The top of a chiller cabinet, 2,500 a year, has to hold a stainless tank with 7 kg of liquid, carry a control head behind and a lid in front, and shed spilt water, glycol, alcohol or silicone oil at -40 to 200 °C. Measured forward from the cabinet's rear face and out from its centreline, the tank's mouth, centred at 227 mm, is 330 x 170 mm with 35 mm corners, a 6 mm lip radius and a flange reaching 16 mm out; M4 studs enter the frames at 14 and 431 mm, ±90 mm; M4 screws clamp the head's gasketed plate at 40 and 198 mm, ±132 mm; and a cable plug needs 21 mm at 34, -68 mm. The frames' tops are 498.8 mm above the bench and end 443.5 mm forward, and the side walls are 284 mm apart outside and end at 484.5 mm.

Because the tank is welded to it and hot liquids drip on it, the deck is 304 stainless. It is 1.2 mm sheet, laser cut, bent and passivated after welding.

The opening is 344 x 184 mm with 42 mm corners, 7 mm outside the tank's wall. That is 1 mm past the end of the lip radius, so the deck lies on flat flange, with 9 mm of overlap for the weld.

So large an opening leaves strips only 50 mm wide at the sides. A 15 mm skirt raises such a strip's second moment from 7 to about 1,000 mm⁴. The skirt runs round all four edges and stands 0.5 mm outside the side walls, so spills run down their outside. Corners that were only bent would leak: each bend relief leaves a notch 2.9 mm square in the top, 1.7 mm square of it opens inside the skirt, into the cabinet, and a 0.2 mm seam runs down the skirt below it. All four are therefore welded shut from the top to the skirt's lower edge, and ground flush before the deck is passivated.

The head's screws would find less than two turns of M4 thread in the sheet, so four 5.4 mm holes take clinch nuts. The frame studs are welded underneath and need no holes, which keeps the top closed there.

CAD program (build123d, mm):

```python
"""Deck."""

from build123d import *

DEPTH = 445
WIDTH = 284
DECK_Z = 500
SKIRT = 15
SKIN_T = 1.2
UNDER_DECK = DECK_Z - SKIN_T
CABLE_AT = (34, -68)
PLUG_HOLE = 21  # the head's plug comes up through the deck
CLINCH = {4: (5.4, 7.9, 2), 6: (8.7, 11, 4)}  # shank, body, height
TANK_X = 227
TANK = (330, 170)
TANK_R = 35
TANK_LIP = 6
PLATE_SCREWS = [(x, y) for x in (40, 198) for y in (-132, 132)]
CUT = Mode.SUBTRACT


def level(z):
    return Plane.XY.offset(z)


def rods(plane, d, spots, length, taper=0, mode=Mode.ADD):
    with BuildSketch(plane) as sketch, Locations(*spots):
        Circle(d / 2)
    extrude(sketch.sketch, length, taper=taper, mode=mode)


def holes(plane, d, spots, reach=2):
    rods(plane.offset(-reach), d, spots, 2 * reach, mode=CUT)


def pads(plane, size, spots, length, r=0, taper=0, mode=Mode.ADD):
    """Rectangles with corner radius r; half their width makes slots or circles of them."""
    with BuildSketch(plane) as sketch, Locations(*spots):
        if not r:
            Rectangle(*size)
        elif r < min(size) / 2:
            RectangleRounded(*size, r)
        elif size[0] == size[1]:
            Circle(r)
        else:
            SlotOverall(max(size), min(size), rotation=90 * (size[1] > size[0]))
    extrude(sketch.sketch, length, taper=taper, mode=mode)


def folded(plane, corners, t, start, end):
    """Sheet bent round outside corners that run anticlockwise; the inside radius is one thickness."""
    with BuildSketch(plane.offset(start)) as section:
        with BuildLine():
            FilletPolyline(*corners, radius=2 * t)
            offset(amount=t, side=Side.LEFT)
        make_face()
    extrude(section.sketch, end - start, dir=plane.z_dir)


def pan(plane, length, width, depth, t):
    """Sheet on the plane with four flanges, relieved and closed at the corners."""
    relief = 2 * t + 0.5
    with BuildPart() as part:
        for side, span, run, gap in ((Plane.XZ, length / 2, width / 2, t + 0.2), (Plane.YZ, width / 2, length / 2, 0)):
            folded(side, [(-span, depth), (-span, 0), (span, 0), (span, depth)], t, relief - run, run - relief)
            pads(side.offset(gap - run), (t, depth - relief), [(s * (span - t / 2), (depth + relief) / 2) for s in (-1, 1)], 2 * (run - gap))
    add(plane.location * part.part)


def weld_corners(plane, length, width, depth, t):
    """Closes a pan's bend reliefs and the seams below them, ground flush with its bends."""
    relief = 2 * t + 0.5
    with BuildPart() as part:
        pads(Plane.XY, (length, width), [(0, 0)], depth)
        fillet(part.edges().group_by(Axis.Z)[0], 2 * t)
        pads(level(relief), (length - 2 * t, width - 2 * t), [(0, 0)], depth, mode=CUT)
        for size in ((length - 2 * relief, width + 2), (length + 2, width - 2 * relief)):  # leaves the four corners
            pads(level(-1), size, [(0, 0)], depth + 2, mode=CUT)
    add([plane.location * corner for corner in part.solids()])


def tank_plan(z, grow, height, mode=Mode.ADD):
    pads(level(z), (TANK[0] + 2 * grow, TANK[1] + 2 * grow), [(TANK_X, 0)], height, TANK_R + grow, mode=mode)


with BuildPart() as part:
    sheet = (Plane((DEPTH / 2 - 0.2, 0, DECK_Z), (1, 0, 0), (0, 0, -1)), DEPTH + 0.4, WIDTH + 1, SKIRT, SKIN_T)
    pan(*sheet)
    weld_corners(*sheet)  # keeps spills out of the cabinet
    tank_plan(UNDER_DECK, TANK_LIP + 1, SKIN_T, CUT)
    holes(level(DECK_Z), CLINCH[4][0], PLATE_SCREWS)
    holes(level(DECK_Z), PLUG_HOLE, [CABLE_AT])

result = part.part
```
